Two 2.4 GHz chip antennas stand on the metal deck of a throwable robot, and each needs a cover that lets radio through and keeps water out.

- Seat: a round recess in the deck, 7.0 mm across and 1 mm deep. Its floor is the datum.
- Antenna: a round carrier 4.9 mm across and 1 mm high, with a chip 3 x 3 mm on it that reaches 5 mm.
- The lead leaves through a hole in the floor, whose edge reaches 3.1 mm from the recess's centre.
- Room: the robot lands on tyres that crush, so the cover must stay within 37.5 mm of the rear axle. The recess's centre lies 23 mm behind that axle, and the deck 15 mm above it.
- Outdoors, IP65; knocks from hands and stones.
- Needed: 400 a year.

Metal would blind the antenna, so the cover is polycarbonate, which passes 2.4 GHz and takes knocks. It is a plain round cup, turned from rod and bored with a centre-cutting 5 mm end mill, which leaves the bore's end flat; a common drill's point is 1.5 mm long and would pierce the 1 mm roof. 400 a year need no mould.

The outside is 6.9 mm, which leaves 0.05 mm all round for glue in the 7.0 mm recess. That ring of glue is also the seal, since the lead's hole runs partly under the rim. A 0.3 mm bevel at the foot eases it in.

The bore is 5 mm across and 6.2 mm deep. It clears the chip's corners by 0.4 mm and its top by 1.2 mm, with walls of 0.95 mm and a 1 mm roof.

At 7.2 mm high with a 0.8 mm bevel on top, the farthest edge lies 33.4 mm from the axle, inside the 37.5 mm allowed.

The model, in CadQuery:

```python
"""Antenna cover."""

import cadquery as cq

ANTENNA_D = 7
ANTENNA_H = 7.2
ANTENNA_WALL = 1
GLUE_PLAY = 0.05


def turned(points):
    """Revolves a half section of (radius, z) about z."""
    return cq.Workplane("XZ").polyline(points).close().revolve(360, (0, 0), (0, 1))


def antenna_cover_profile():
    r = ANTENNA_D / 2 - GLUE_PLAY
    return [(r - 0.3, 0), (r, 0.3), (r, ANTENNA_H - 0.8), (r - 0.8, ANTENNA_H)]


cover = turned([(0, 0), *antenna_cover_profile(), (0, ANTENNA_H)])
cover = cover.cut(
    cq.Workplane("XY").circle(ANTENNA_D / 2 - ANTENNA_WALL).extrude(ANTENNA_H - ANTENNA_WALL)
)

result = cover
```
